- The fixed magnet of a spring-applied motor brake: the coil pulls a steel armature, 64 mm across and notched at the six screws, over a 0.15 mm gap against 228 N of springs.
- Datum: its pole face, rearward positive.
- Coil on its bobbin: 31.1 mm inside, 48.8 mm outside, 12.4 mm long; two leads leave rearward at radius 22, −30°.
- Six springs, 5.4 mm across, 10.95 mm long when fitted, pressing on the armature.
- A 14 mm shaft turns through the middle.
- On a 57 mm circle: three M3 screws from the front at 30°, 150° and 270° hold the friction plates; three M3 at 90°, 210° and 330° hold the brake to its support, which centres it in 65.04 mm.
- From 14.2 mm back, three bosses of the cover reach in to radius 28.
- Up to 125 °C. 6,000 a year.

This part is a magnetic circuit first, so it is soft S235 steel, turned from bar and zinc plated.

- A ring-shaped room, 31 to 49 mm across and 12.6 mm deep, takes the coil and leaves an inner and an outer pole.
- The inner pole has 554 mm². At 1.2 T there, with the same flux through the outer pole, the pull is about 500 N, twice the springs.
- That flux crosses the 4.2 mm back at about 1.6 T, near the steel's limit; a thinner back would throttle it.
- The springs sit in 5.6 mm pockets, 10.8 mm deep, in the outer pole. There they press near the armature's rim, and the coil keeps its full room.
- The 16 mm bore clears the shaft by 1 mm.
- The last 3.2 mm step down to 54.6 mm. That clears the cover's bosses and gives the mounting screws' heads a seat.

The part in CadQuery (millimetres):

```python
"""Brake body."""

import math
import cadquery as cq

LEAD_IN = 0.3
PILOT_PLAY = 0.04
COUNTERBORE_D = 6
BRAKE_D = 65
BRAKE_BORE = 16
BRAKE_L = 16.8
BRAKE_PCD = 57
REBATE_D = 54.6
REBATE_L = 3.2
POT_ID = 31
POT_OD = 49
POT_DEEP = 12.6
POT_LEAD_R = 22
POT_LEAD_ANGLE = -30
POT_LEAD_D = 2.8
SPRINGS = 6
POCKET_D = 5.6
POCKET_DEEP = 10.8
SPACER_ANGLE = 30
MOUNT_ANGLE = 90
PITCH = {2.5: 0.45, 3: 0.5, 4: 0.7, 5: 0.8}
CLEAR = {2.5: 2.9, 3: 3.4, 4: 4.5}
SPACER_TAP = 6.5
DRILL_PAST = 2  # pitches of core hole beyond the thread
POINT = 140


def polar(radius, angle):
    return radius * math.cos(math.radians(angle)), radius * math.sin(math.radians(angle))


def circle_of(diameter, count, first=0):
    return [polar(diameter / 2, first + 360 * k / count) for k in range(count)]


def slope(degrees):
    return math.tan(math.radians(degrees))


SPRING_SEATS = circle_of(BRAKE_PCD, SPRINGS)
SPACERS = circle_of(BRAKE_PCD, 3, SPACER_ANGLE)
BRAKE_MOUNTS = circle_of(BRAKE_PCD, 3, MOUNT_ANGLE)
POT_LEAD_XY = polar(POT_LEAD_R, POT_LEAD_ANGLE)


def half_section(*points):
    """A section to revolve about Z: (diameter, z)."""
    return cq.Workplane("XZ").polyline([(d / 2, z) for d, z in points]).close()


def drilled(d, deep, thread, thread_deep):
    """A blind hole along +Z that ends in the drill's point, with its thread at the major diameter."""
    return half_section(
        (0, 0), (thread, 0), (thread, thread_deep), (d, thread_deep),
        (d, deep), (0, deep + d / 2 / slope(POINT / 2)),
    ).revolve(360, (0, 0, 0), (0, 1, 0))


def tapped(d, deep):
    return drilled(d - PITCH[d], deep + DRILL_PAST * PITCH[d], d, deep)


rim, step = BRAKE_D - PILOT_PLAY, BRAKE_L - REBATE_L
body = half_section(
    (BRAKE_BORE, 0), (rim - 2 * LEAD_IN, 0), (rim, LEAD_IN), (rim, step - LEAD_IN), (rim - 2 * LEAD_IN, step), (REBATE_D, step),
    (REBATE_D, BRAKE_L - LEAD_IN), (REBATE_D - 2 * LEAD_IN, BRAKE_L), (BRAKE_BORE, BRAKE_L),
).revolve(360, (0, 0, 0), (0, 1, 0))

pot = cq.Workplane("XY").circle(POT_OD / 2).circle(POT_ID / 2).extrude(POT_DEEP)
pockets = cq.Workplane("XY").pushPoints(SPRING_SEATS).circle(POCKET_D / 2).extrude(POCKET_DEEP)
body = body.cut(pot).cut(pockets)

spacer_hole = tapped(3, SPACER_TAP)
for x, y in SPACERS:
    body = body.cut(spacer_hole.translate((x, y, 0)))

result = (
    body.faces(">Z")
    .workplane(origin=(0, 0, BRAKE_L))
    .pushPoints(BRAKE_MOUNTS)
    .cboreHole(CLEAR[3], COUNTERBORE_D, REBATE_L)
    .pushPoints([POT_LEAD_XY])
    .hole(POT_LEAD_D)
)
```
